- Stem on which a lamp frame stands, turns and lifts out of a cart's post.
- Datum: its foot, resting on a steel disc. The foot also earths the cart by touch.
- Post: bore 61.5 mm, top edge at 156 mm.
- Lock: an M10 hand screw enters from behind at 109 mm. Slightly slack, it must free the swivel but keep the stem captive.
- Crossbar: 25 mm thick, from 188.5 to 238.5 mm up, centred 32.5 mm in front of the axis; welded on. A flat lid is welded on top at 238.5 mm.
- Cord: 10 mm thick, hangs on the axis from a gland mouth at 214.5 mm, bends at no less than 45 mm radius and leaves to the rear.
- Load: 200 N at 521 mm up.
- 2,000 a year.

Standard 2 inch schedule 80 pipe in 6061-T6, 60.3 mm with a 5.5 mm wall, runs in the post with 1.2 mm of play, enough for some weld distortion. It is 238.5 mm long.

A turned groove 13 mm wide and 2 mm deep lies at the lock screw's height. The screw's tip turns freely in it, yet its flanks stop the stem from lifting until the screw is well out. A 15° lead-in, 8 mm long, helps the foot find the post.

Two cuts are milled. The front is notched 50 mm down to seat the crossbar. The rear has a slot of 20 x 70 mm, from 160.5 mm up, so the cord leaves in its 45 mm bend above the post's edge. At the slot the shove gives 72 N m, about 9 MPa. The sliding surface and foot are masked from powder.

The model, in CadQuery:

```python
"""Spigot."""

from math import radians, tan
import cadquery as cq

TUBE = 25
LOWER_Z = 100
DECK_Z = LOWER_Z + TUBE / 2
PLATE_T = 8
POST_Z = DECK_Z + PLATE_T
LOCK_AT = 112
DISC_T = 3
BAR_H, BAR_Y, BAR_Z = 50, -32.5, 312
BAR_TOP = BAR_Z + BAR_H
SPIGOT_D, SPIGOT_WALL = 60.3, 5.5  # 2 inch pipe, schedule 80
SPIGOT_Z = POST_Z + DISC_T
SPIGOT_L = BAR_TOP - SPIGOT_Z
LEAD_L, LEAD_ANGLE, NECK_W, NECK_DEPTH = 8, 15, 13, 2  # its lead-in, and the groove in which the lock screw keeps it captive
SLOT_W = 20
SLOT_L = 70
SLOT_Z = 319


def lean(height, angle):
    """How far a drafted face leans over this height."""
    return abs(height) * tan(radians(angle))


def turned(*outline):
    """A piece revolved about z from (radius, z) corners."""
    return cq.Workplane("XZ").polyline(outline).close().revolve(360, (0, 0, 0), (0, 1, 0))


r, bore, neck = SPIGOT_D / 2, SPIGOT_D / 2 - SPIGOT_WALL, LOCK_AT - DISC_T
groove = [(r, neck - NECK_W / 2), (r - NECK_DEPTH, neck - NECK_W / 2), (r - NECK_DEPTH, neck + NECK_W / 2), (r, neck + NECK_W / 2)]
spigot = turned((bore, 0), (r - lean(LEAD_L, LEAD_ANGLE), 0), (r, LEAD_L), *groove, (r, SPIGOT_L), (bore, SPIGOT_L))

# notch for the crossbar
notch = (
    cq.Workplane("XY", origin=(0, BAR_Y, SPIGOT_L - BAR_H))
    .box(SPIGOT_D, TUBE, BAR_H, centered=(True, True, False))
)

# the cord leaves through it in a wide bend
slot = (
    cq.Workplane("XZ", origin=(0, 0, SLOT_Z - SPIGOT_Z))
    .slot2D(SLOT_L, SLOT_W, 90)
    .extrude(-SPIGOT_D)
)

result = spigot.cut(notch).cut(slot)
```
